Left half of a solar toy helicopter's body. A child closes it on the right half at x = 0. Datum: rotor axis at belly level; x left, y aft, z up; mm.

- Motor: can 24.4 × 12.8, base at z 30.2, a boss 6.2 × 1.6 at each end, terminal block 6 × 5 below it at y 6, two 1.2 leads. Takes 40 N down.
- Rotor tube, 6 across, turns through the roof. The rotor sweeps at z 59.6; stay 5 below.
- Right half's pins, 6 × 7 long, at (y, z) (−52.5, 11.5), (−28, 32), (9, 17); about 16 N each.
- Tail boom, out through the rear seam: 12 wide there, from 8.5 below to 6 above its lug's axis. Lug 6 across, to x 14.5 at (31, 37.5); about 30 N.
- Side windows' 4.5 posts at (−42, 16.5), (−18.5, 34), (−3, 20.5), (18.5, 33).
- Windscreen 46.5 long, 9.5 wide at its foot and 29.5 at its head, the middle of its chord at (−43.5, 34.5), rising aft at 37.5 degrees; with a 1.1 flange, held from behind.
- Socket 7.2 × 3.8 × 9.5 in the seam at (28, 15.5); its plug, 5.4 × 2.7, enters from below.
- Landing arch: hooks 18 wide, through the floor at y −29.5 to −14.5; bearing edge at y −10.5.
- 100,000 a year.

Nearly everything here enters from the seam or the side, so I mould the half in ABS and draw it sideways, without side cores. The shell is 1.3 mm thick, 1.8 mm at the side but 1.2 mm in the windows' seats, and roof and belly lean 4.5 degrees for release.

Two saddles hold the can with 0.1 mm of play. A shelf carries it, braced by a web to the belly for the 40 N, and a notch round the terminal block stops it turning. A 1.0 mm slot pinches the leads clear of the seam.

Each pin enters a tube with two lands 5.9 mm apart. The tube springs oval, which keeps the push low. Window holes are 4.4 mm high but 4.7 mm long, so they grip only above and below and forgive errors of pitch.

The roof hole is 8 mm, 1 mm clear of the tube all round. A rib under the belly stands on the arch's bearing edge. Half of a pry slot lies in the rear seam.

The part in CadQuery (millimetres):

```python
"""Left cabin half."""

import math
import cadquery as cq

draft = 0.6  # degrees, on ribs, bosses and bores
slope = math.tan(math.radians(draft))
play = 0.1  # a side, round what is only laid in
tight = 0.1  # across a push fit, which grips only on flats or short lands, so that a thumb closes it
lead_in = 0.3
rib = 1.0
belly_z = 42
profile = [(-53, 12.5, 11, 65), (-11, -5, 55, 130), (30.5, 33, 13.5, 0), (-15.5, 45, 45, 300)]
half_width = 25.5
side_radius = 155  # each side is a shallow dome
side_apex_z = 19
edge_radius = 6.5
seam_draft = 4.5  # degrees, at which roof and belly leave the seam
wall = 1.3
side_wall = 1.8
recess, recess_gap = 0.6, 0.45  # depth of the windows' seats, and room round each window for its gate's vestige
dish_d, dish_depth = 22, 2.2  # the dimple in the roof
roof_z = 50.7
roof_hole = 8
pegs = [(-52.5, 11.5), (-28, 32), (9, 17)]  # the boom's lugs are the fourth
peg_d, peg_length, peg_wall, peg_land = 6, 7, 1.0, 1.2  # pegs and their sockets are both tubes
pry_at, pry_notch = (14, 9.5), (1.6, 8)  # a slot in the seam, to open the cabin by
large_outline = [(-48.5, 15.5, 5.5, 47), (-15.5, 34, 8, -25), (-22, 18.5, 8.5, 0)]
small_outline = [(-3, 21, 7, 0), (9, 25.5, 15.5, 40), (24.5, 33.5, 5.5, -90)]
large_posts = [(-42, 16.5), (-18.5, 34)]
small_posts = [(-3, 20.5), (18.5, 33)]
window_wall = 1.1
post_hole = 4.4
post_length = 3.2
post_room = 0.3  # each hole is so much longer fore and aft: it grips its post only above and below, and springs it oval
screen_at, screen_rake = (0, -43.5, 34.5), 37.5
screen_length, screen_foot, screen_head = 46.5, 9.5, 29.5
screen_bulge, screen_bow, screen_corner = 3.2, 0.6, 1.5
screen_gap = 0.3
screen_stops = [((-57, 23), 10), ((-40.5, 39), 16), ((-30, 46), 16.5)]  # place by the seam and half width of the room between the ribs beside it
motor_d, motor_length, motor_z = 24.4, 12.8, 30.2
motor_boss_d = 6.2
terminal_block, terminal_y = (6, 5, 4), 6
cradle_z, web_y = (34, 40.5), 0.5
lead_d = 1.2
lead_z = 27.4
clip_y, clip_x, clip_slot = 12, (5.5, 11.2), 1.0  # the slot that pinches the leads, from its mouth to its floor
socket_at = (28, 15.5)
socket_size, socket_tail, socket_sunk = (7.2, 3.8, 9.5), (5.4, 2.7, 9.5), 1.7
plug_size = (5.4, 2.7, 15.2)
boom_y, boom_z = 31, 37.5  # in the cabin
boom_root, boom_tip = -6, 98
boom_half = (6.2, 5)  # at root and tip
boom_under = (9.5, 4)
boom_top = 6
boom_chamfer = 3
lug_reach = 14.5
boom_room = 0.4  # a side, where the boom leaves the cabin
arch_y = -22
arch_rib_y = 11.5
hook_width = 18
hook_y = 7.5
bolster_width, belly_rib = 28, 2.2  # a flat bolster on the rear bead, and the rib under the cabin that stands on it
arch_top = belly_z + 0.1  # where its front bead meets the belly

sideways = cq.Location(cq.Plane.named("YZ"))


def contour(outline, x, inset):
    """The outline at x, drawn in by inset: a closed chain of tangent arcs. Points of the y, z plane are complex numbers."""
    spans = []
    for (y, z, r, arc), (y2, z2, r2, _) in zip(outline, outline[1:] + outline[:1]):
        a, b = complex(y, z), complex(y2, z2)
        gap = abs(b - a)
        if arc:
            along = ((arc - r) ** 2 - (arc - r2) ** 2 + gap**2) / (2 * gap)
            centre = a + (b - a) / gap * complex(along, -math.copysign(math.sqrt((arc - r) ** 2 - along**2), arc))
            leaves, meets = (a - centre) / (arc - r), (b - centre) / (arc - r2)
        else:
            leaves = meets = (b - a) / gap * complex(r - r2, math.sqrt(gap**2 - (r - r2) ** 2)) / gap
        spans.append((a + (r - inset) * leaves, b + (r2 - inset) * meets, leaves, meets, arc))
    point, heading = (lambda p: cq.Vector(x, p.real, p.imag)), (lambda out: cq.Vector(0, out.imag, -out.real))
    edges = []
    for (start, end, leaves, meets, arc), following in zip(spans, spans[1:] + spans[:1]):
        edges.append(cq.Edge.makeTangentArc(point(start), heading(leaves), point(end)) if arc else cq.Edge.makeLine(point(start), point(end)))
        edges.append(cq.Edge.makeTangentArc(point(end), heading(meets), point(following[0])))
    return cq.Wire.assembleEdges(edges)


def lean(x):
    """How far roof and belly have drawn in, x from the seam."""
    return x * math.tan(math.radians(seam_draft))


def screen_lean(x):
    """The same for the front window, which is smooth across the seam."""
    return lean(3 + x * x / 21)


def side_x(y, z, lift=0):
    return half_width - side_radius + math.sqrt((side_radius + lift) ** 2 - y**2 - (z - side_apex_z) ** 2)


def side_dome(lift):
    """All that lies within the cabin's left side, raised by lift."""
    return (
        cq.Workplane("XY")
        .sphere(side_radius + lift)
        .rotate((0, 0, 0), (0, 0, 1), 180)
        .translate((half_width - side_radius, 0, side_apex_z))
    )


def seam_frame(y, z):
    """On the seam near y, z: x across the cabin, z out of it."""
    near = cq.Vector(0, y, z)
    vertex = cq.Vertex.makeVertex(0, y, z)
    edge = min(contour(profile, 0, 0).Edges(), key=lambda e: e.distance(vertex))
    if edge.geomType() == "CIRCLE":
        centre = edge.arcCenter()
        out = (near - centre).normalized()
        point = centre + out * edge.radius()
    else:
        along = edge.tangentAt(0.5)
        out = cq.Vector(0, -along.z, along.y)
        point = near - out * (near - edge.startPoint()).dot(out)
    return cq.Plane(origin=point, xDir=(1, 0, 0), normal=out)


def pod(inset, lift, start):
    """The left half of the cabin as a solid, drawn in by inset all round and raised by lift at its side."""
    body = cq.Solid.makeLoft([contour(profile, x, inset + lean(x)) for x in (start, half_width + 2)], True)
    return (
        cq.Workplane(obj=body)
        .intersect(side_dome(lift))
        .faces("%SPHERE")
        .edges()
        .fillet(edge_radius - inset)
    )


def window_prism(outline, inset):
    """A window's outline, drawn out sideways with draft."""
    return cq.Solid.makeLoft([contour(outline, x, inset + (x - 22) * math.tan(math.radians(1))) for x in (8, 32)], True)


def flat_loft(first, second):
    """The solid with flat faces between two polygons."""
    sides = [(first[k - 1], first[k], second[k], second[k - 1]) for k in range(len(first))]
    faces = [cq.Face.makeFromWires(cq.Wire.makePolygon(corners, close=True)) for corners in (first, second, *sides)]
    return cq.Solid.makeSolid(cq.Shell.makeShell(faces))


def drafted_box(length, width, z0, z1, at=(0, 0), taper=1):
    """Length by width at z0, narrowing toward z1."""
    draw = abs(z1 - z0) * math.tan(math.radians(taper))
    return flat_loft(*[[(at[0] + u * (length / 2 - d), at[1] + v * (width / 2 - d), z) for u, v in ((1, 1), (-1, 1), (-1, -1), (1, -1))] for z, d in ((z0, 0), (z1, draw))])


def cabin_rib(y, z, length, angle=0, start=0.3, width=rib):
    """A plate that stands on the side wall and ends at x = start."""
    place = cq.Location(cq.Plane.named("YZ", (0, y, z))) * cq.Location((0, 0, 0), (0, 0, 1), angle)
    return drafted_box(length, width, start, half_width, taper=-draft).moved(place)


def seam_rib(frame, along, inward, length, turn, start):
    """The same, placed from a point on the seam; turn 0 lies along the wall, 90 stands square to it."""
    at = frame.toWorldCoords((0, along, -inward))
    return cabin_rib(at.y, at.z, length, math.degrees(math.atan2(frame.yDir.z, frame.yDir.y)) + turn, start)


def turned_x(y, z, points):
    """Turned about a line along x through y, z; the points are x, r."""
    return cq.Workplane("XY", origin=(0, y, z)).polyline(points).close().revolve(360, (0, 0, 0), (1, 0, 0))


def lands(y, z, start, end, turn):
    """A slab through the axis of a peg or socket, as wide as the two straight lands on which they grip. With turn 0 these face fore and aft."""
    return (
        cq.Workplane("XY")
        .box(end - start, 2 * peg_d, peg_land, centered=(False, True, True))
        .rotate((0, 0, 0), (1, 0, 0), turn)
        .translate((start, y, z))
    )


def boss(y, z, start, end, turn):
    """A tube from x = start to the side wall, and its bore: a lead-in, then a seat to x = end whose two lands grip the pin and spring the tube oval."""
    r, bore = (peg_d - tight) / 2, peg_d / 2 + play
    draw, length = (end - start) * slope, half_width - start
    outside = turned_x(y, z, [(start, 0), (start, bore + peg_wall), (half_width, bore + peg_wall + length * slope), (half_width, 0)])
    inside = (
        turned_x(y, z, [(start, 0), (start, bore + draw), (end, bore - draw), (end, 0)])
        .cut(lands(y, z, start, end, turn))
        .union(turned_x(y, z, [(start - 1, 0), (start - 1, bore + lead_in), (start, bore + lead_in), (start + bore + lead_in - r, r), (end, r), (half_width, r - (half_width - end) * slope), (half_width, 0)]))
    )
    return outside, inside


rake = math.radians(screen_rake)
screen_frame = cq.Plane(origin=screen_at, xDir=(1, 0, 0), normal=(0, -math.sin(rake), math.cos(rake)))


def screen_prism(grow):
    """The front window's outline, grown all round and drawn out square to its chord, in its own frame."""
    foot, head, end = screen_foot / 2, screen_head / 2, screen_length / 2
    middle = (foot + head) / 2 + screen_bulge
    plan = (
        cq.Workplane("XY")
        .moveTo(-foot, -end)
        .threePointArc((0, -end - screen_bow / 3), (foot, -end))
        .threePointArc((middle, 0), (head, end))
        .threePointArc((0, end + screen_bow), (-head, end))
        .threePointArc((-middle, 0), (-foot, -end))
        .close()
        .val()
    )
    plan = plan.fillet2D(screen_corner, plan.Vertices())
    return cq.Solid.makeLoft([plan.offset2D(grow - z * slope)[0].moved(cq.Location((0, 0, z))) for z in (-9, 9)], True)


def cabin_skin():
    """The left half's outside, with the seats of its two windows and the rib under its belly."""
    seats = (
        cq.Workplane(obj=window_prism(large_outline, -recess_gap))
        .union(window_prism(small_outline, -recess_gap))
        .cut(side_dome(-recess))
    )
    # The rib is level with the arch's bolster, so that a push on the rotor goes down by the bolster's ends
    under = drafted_box(belly_rib, belly_rib, 0, bolster_width / 2 + play, (arch_y + arch_rib_y, arch_top - belly_z + belly_rib / 2), draft)
    return pod(0, 0, 0).cut(seats).union(under.moved(sideways))


dish_radius = ((dish_d / 2) ** 2 + dish_depth**2) / (2 * dish_depth)
dish_z = roof_z - dish_depth + dish_radius
socket_frame = seam_frame(*socket_at)


def cabin_fittings():
    """What stands inside each half."""
    motor_top = motor_z + motor_length
    fittings = (
        # Two saddles round the motor's can
        cq.Workplane(obj=cabin_rib(0, cradle_z[0], motor_d + 3))
        .union(cabin_rib(0, cradle_z[1], motor_d + 3))
        .cut(cq.Workplane("XY", origin=(0, 0, motor_z)).cylinder(motor_length, motor_d / 2 + play / 2, centered=(True, True, False)))
        # A shelf under it, notched for its terminal block so that it can't turn, and one over it round its boss
        .union(cabin_rib(0, motor_z - rib / 2 - 12 * slope, motor_d))
        .union(cabin_rib(0, motor_top + rib / 2 + 12 * slope + play, 16))
        # Webs to belly and roof carry the shelves when the rotor is pushed on or pulled off
        .union(cabin_rib(web_y, (motor_z - rib) / 2, motor_z - rib, 90, motor_boss_d / 2 + 1))
        .union(cabin_rib(0, motor_top + rib + 4, 8, 90, roof_hole / 2 + 1))
        # A clip under the shelf: both leads are pressed down its slot, and lie deep in the left half, away from all that meets at the seam
        .union(cabin_rib(clip_y, lead_z - 0.6, 5.6, 90, clip_x[0]))
        .cut(drafted_box(4, clip_slot, clip_x[1], clip_x[0], (clip_y, lead_z), -draft).moved(sideways))
        .cut(drafted_box(4, lead_d + 2 * lead_in, clip_x[0], clip_x[0] + 0.8, (clip_y, lead_z), 30).moved(sideways))
        .cut(cq.Workplane("XY").cylinder(2 * roof_z, motor_boss_d / 2 + play))
        .cut(cq.Workplane("XY", origin=(0, terminal_y, motor_z - 1)).box(terminal_block[0] + 2 * play, terminal_block[1] + 2 * play, 3))
    )
    # Collars round the square holes
    for y, z in large_posts + small_posts:
        fittings = fittings.union(cabin_rib(y, z, post_hole + post_room + 2 * rib, 0, side_x(y, z, -recess) - post_length, post_hole + 2 * rib))
    # The socket's pocket: two cheeks, a back that bears on its shoulder, and a stop
    depth = socket_sunk + socket_size[2] + play + rib
    for way in (1, -1):
        fittings = fittings.union(seam_rib(socket_frame, way * (socket_size[1] / 2 + play + rib / 2), depth / 2, depth, 90, 0.3))
    fittings = fittings.union(seam_rib(socket_frame, 0, depth - rib / 2 + 0.05, socket_size[1] + 1, 0, socket_tail[0] / 2 + play))
    fittings = fittings.union(seam_rib(socket_frame, 0, depth / 2 + 0.5, socket_size[1] + 1, 0, socket_size[0] / 2 + play))
    # Ribs that keep the front window's flange behind the wall, and centre its posts
    for at, reach in screen_stops:
        frame = seam_frame(*at)
        behind = wall + screen_gap + window_wall + screen_lean(reach - 0.5) + play / 2
        fittings = fittings.union(seam_rib(frame, 0, behind + 1.5, 3, 90, post_hole / 2 + play))
        fittings = fittings.union(seam_rib(frame, 0, (behind + 2) / 2, behind + 2, 90, reach))
    # The socket for the boom's lug, tied to the roof; its end stops the boom sideways
    outside, inside = boss(boom_y, boom_z, boom_taper(boom_half, -peg_d), lug_reach + lead_in, 0)
    fittings = fittings.union(outside).union(cabin_rib(boom_y, boom_z + 6, 10, 90, boom_half[0] + 1)).cut(inside)
    # Backing of the dimple in the roof
    return fittings.union(turned_x(0, dish_z, [(-2, 0), (-2, dish_radius + 1.2), (half_width, dish_radius + 1.2 + half_width * slope), (half_width, 0)]))


def cabin_openings():
    """What passes through the wall of each half."""
    openings = (
        cq.Workplane(obj=screen_prism(play).moved(cq.Location(screen_frame)))
        # Dimple and hole for the support tube
        .union(cq.Workplane("XY").sphere(dish_radius).rotate((0, 0, 0), (0, 0, 1), 180).translate((0, 0, dish_z)))
        .union(cq.Workplane("XY").cylinder(8, roof_hole / 2).rotate((0, 0, 0), (0, 0, 1), 180).translate((0, 0, roof_z - 1)))
    )
    # Square holes for the windows' posts
    for y, z in large_posts + small_posts:
        openings = openings.union(cq.Workplane("XY", origin=(side_x(y, z) - 1, y, z)).box(2 * post_length + 2, post_hole + post_room, post_hole))
    return (
        openings
        # The boom's way out, wide enough that a push on the tail can't lever the seam open
        .union(boom_bar(5, 18, -play, wider=boom_room - play).moved(cq.Location((0, boom_y, boom_z))))
        # Notches for the arch's hooks, for prying and for the plug
        .union(drafted_box(2 * (hook_y + play), 6, hook_width / 2 + play, -2, (arch_y, 0), -draft).moved(sideways))
        .union(drafted_box(*pry_notch, -2, 2, taper=0).moved(cq.Location(seam_frame(*pry_at))))
        .union(drafted_box(plug_size[0] + 4 * play, socket_size[1], -2, 2, taper=0).moved(cq.Location(socket_frame)))
    )


def cabin_room():
    """All that the core of a half's mould forms."""
    return pod(wall, -side_wall, -1).cut(cabin_fittings()).union(cabin_openings())


def cabin_shell():
    return cabin_skin().cut(cabin_room())


def peg_sockets():
    """Three tubes in the left half."""
    tubes = cq.Workplane("XY")
    for y, z in pegs:
        outside, inside = boss(y, z, 0.3, peg_length + lead_in, 90)
        tubes = tubes.union(outside.cut(inside))
    return tubes.intersect(pod(wall / 2, -side_wall + 0.5, -peg_length - 1))


def boom_taper(sizes, y):
    return sizes[0] + (sizes[1] - sizes[0]) * (y - boom_root) / (boom_tip - boom_root)


def boom_bar(y0, y1, inset, wider=0):
    """The boom as a solid from y0 to y1, drawn in by inset. It is widest at z = 0; its top and bottom slope; wider adds to each side."""
    sections = []
    for y in (y0, y1):
        w, top, under = boom_taper(boom_half, y) - inset + wider, boom_top - inset, boom_taper(boom_under, y) - inset
        shoulder = top - boom_chamfer + 0.6 * inset
        side = [(w - under * slope, -under), (w, 0)]
        side += [(w - shoulder * slope, shoulder), (w - boom_chamfer + 0.6 * inset, top)]
        other = [(-x, z) for x, z in side[::-1]]
        points = side + [(0, top + slope * side[-1][0])] + other + [(0, -under - slope * side[0][0])]
        sections.append([(x, y, z) for x, z in points])
    return flat_loft(*sections)


half = cabin_shell().union(peg_sockets())

result = half
```
